- Backs a sliding window, so that a finger grip can be held on its front.
- Datum: middle of the window's lower edge, on its rear face.
- The window is clear acrylic, 2 mm thick and 50 mm wide, with 3.4 mm holes at (±12, 27) and (0, 8).
- M3 screws come from the front. The lowest also passes through the grip, which is 6.5 mm thick.
- Behind the window the plate travels 100 mm upward in a channel 43 mm wide. Screw heads on the machinery behind are 7 mm from the window.
- The hand pushes with about 5 N at the grip.
- Wiped with ethanol; 60 a year.

Acrylic 2 mm thick won't hold a thread that is pulled daily, so this plate takes all three. It is 3 mm thick, which gives an M3 screw six turns. With a screw end standing 1 mm out behind, about 3 mm is still free to the machinery.

A width of 40 mm leaves 1.5 mm each side in the 43 mm channel. The height runs from 1 to 37 mm above the window's edge, so the plate covers all three holes with room round them and spreads the grip's pull over the acrylic.

It is milled from aluminium 6061-T6 with 2 mm corner radii. The threads are tapped straight through, so there is no blind hole to clean.

CAD program (build123d, mm):

```python
"""Window plate. y runs up the window; z = 0 is the plate's rear face, 3 mm behind the brief's datum, and z = 3 lies on the window."""

from build123d import *

UP = (0, 0, 1)
LOW, CUT = (Align.CENTER, Align.CENTER, Align.MIN), Mode.SUBTRACT


def rectangle(x0, x1, y0, y1):
    return [(x0, y0), (x1, y0), (x1, y1), (x0, y1)]


def level(z, places, x=0, y=0):
    return [(x + u, y + v, z) for u, v in places]


WORLD = Location()
PANE_SCREWS = [(-12, 27), (12, 27)]
GRIP_SCREW = (0, 8)


def spots(frame, points, way=UP):
    return [frame * Plane(p, z_dir=way).location for p in points]


def studs(points, d, height, way=UP, mode=Mode.ADD):
    with Locations(*spots(WORLD, points, way)):
        Cylinder(d / 2, height, align=LOW, mode=mode)


def holes(points, d, depth, way=UP):
    studs(points, d, depth, -Vector(way), CUT)


def plate(outline, thickness, radius=3):
    with BuildPart() as part:
        with BuildSketch() as face:
            Polygon(*outline, align=None)
            fillet(face.vertices(), radius)
        extrude(amount=thickness, dir=UP)
    return part.part


with BuildPart() as part:
    add(plate(rectangle(-20, 20, 1, 37), 3, 2))
    holes(level(3, PANE_SCREWS + [GRIP_SCREW]), 3, 3)

result = part.part
```
